A child can twist a toy robot's arm at any time, so between arm and driven hub sits a sprung clutch that clicks round. This is its sliding half. Heights count outward from the hub's toothed face.

- Hub: 18 mm flange with 16 radial V teeth, 0.85 high, flanks about 35°, between radii 5.8 and 8.7; spigot 6.2 mm.
- Spring: 10 mm outside, 8.2 inside, pressing with 11 N at height 3.2.
- Arm shell: two guide walls, their inner faces 19 mm apart and each 1.3 thick, with slots 4.1 mm wide opposite each other. The part must turn with the arm and be free to lift over the teeth.
- One click position has the slots 9° anticlockwise of a hub tooth, seen from the spring.
- Slip at about 0.1 N·m greased, up to 0.2 dry.
- Same part on both arms: 200,000 a year.

The ring must pass torque to the arm yet lift 0.85 mm at every click, so it slides on the spigot and is held by two ears. Acetal runs well in the slots of the ABS shell, and moulds the teeth ready to use. The hub is acetal too, and that pair needs its grease: dry, it drags and wears.

Its 16 teeth match the hub's. At 11 N and a mean radius of 7.25 mm the flanks give 11 × 7.25 × tan 35° = 56 N·mm, and friction brings that towards 0.1 N·m. The teeth are turned 2.25° from the ears' line: with the 9° asked for that makes 11.25°, half a pitch, so tooth meets gap.

The ears are 4 mm wide and span 23 mm. Catching the walls about 10 mm from the axis keeps the force on each to about 200/20 = 10 N even when dry, so the ring doesn't jam as it lifts. The bore is 6.4 mm, and an 8 mm collar, 2 high, centres the spring.

The model, in FreeCAD:

```python
"""Clutch ring. Its two ears slide in the arm shell's guide walls, far enough apart not to jam.

Z runs outward along the hub's axis; the hub's toothed face lies at z = 4.2.
"""

import math
import FreeCAD as App
import Part
from FreeCAD import Vector

PLAY = 0.2  # on the diameter of a running fit
ARM_RAISE = {1: -9, -1: 9}
CLUTCH_D = 18
CLUTCH_FACE = 4.2
CLUTCH_TEETH = 16
TOOTH_H = 0.85
CLUTCH_EARS = (4, 23)
RING_TOP = 7.4
HUB_SPIGOT_D = 6.2


def tan(angle):
    return math.tan(math.radians(angle))


def post(place, d, h0, h1):
    """A round post, d across."""
    return Part.makeCylinder(d / 2, h1 - h0, Vector(*place, h0))


def clutch_teeth(face, way, turn=0):
    """Radial V teeth that stand on a face."""
    r0, r1, half = CLUTCH_D / 2 - 3.2, CLUTCH_D / 2 - 0.3, tan(180 / CLUTCH_TEETH) * 0.9
    sections = []
    for r in (r0, r1):
        points = [
            Vector(r, -r * half, face),
            Vector(r, r * half, face),
            Vector(r, r * half * 0.1, face + way * TOOTH_H),
            Vector(r, -r * half * 0.1, face + way * TOOTH_H),
        ]
        sections.append(Part.makePolygon(points + points[:1]))
    tooth = Part.makeLoft(sections, True, True)
    return [tooth.rotated(Vector(0, 0, 0), Vector(0, 0, 1), turn + k * 360 / CLUTCH_TEETH) for k in range(CLUTCH_TEETH)]


face = CLUTCH_FACE + TOOTH_H + 0.02
width, length = CLUTCH_EARS
ears = Part.makeBox(width, length, RING_TOP - face, Vector(-width / 2, -length / 2, face))
ears = ears.makeFillet(0.5, [e for e in ears.Edges if e.BoundBox.ZLength > 1])

ring = post((0, 0), CLUTCH_D, face, RING_TOP).fuse(ears).removeSplitter()
ring = ring.multiFuse([post((0, 0), 8, RING_TOP, RING_TOP + 2)] + clutch_teeth(face, -1, 180 / CLUTCH_TEETH + ARM_RAISE[1]))
ring = ring.cut(post((0, 0), HUB_SPIGOT_D + PLAY, 0, 12))

result = ring
Part.show(result)
```
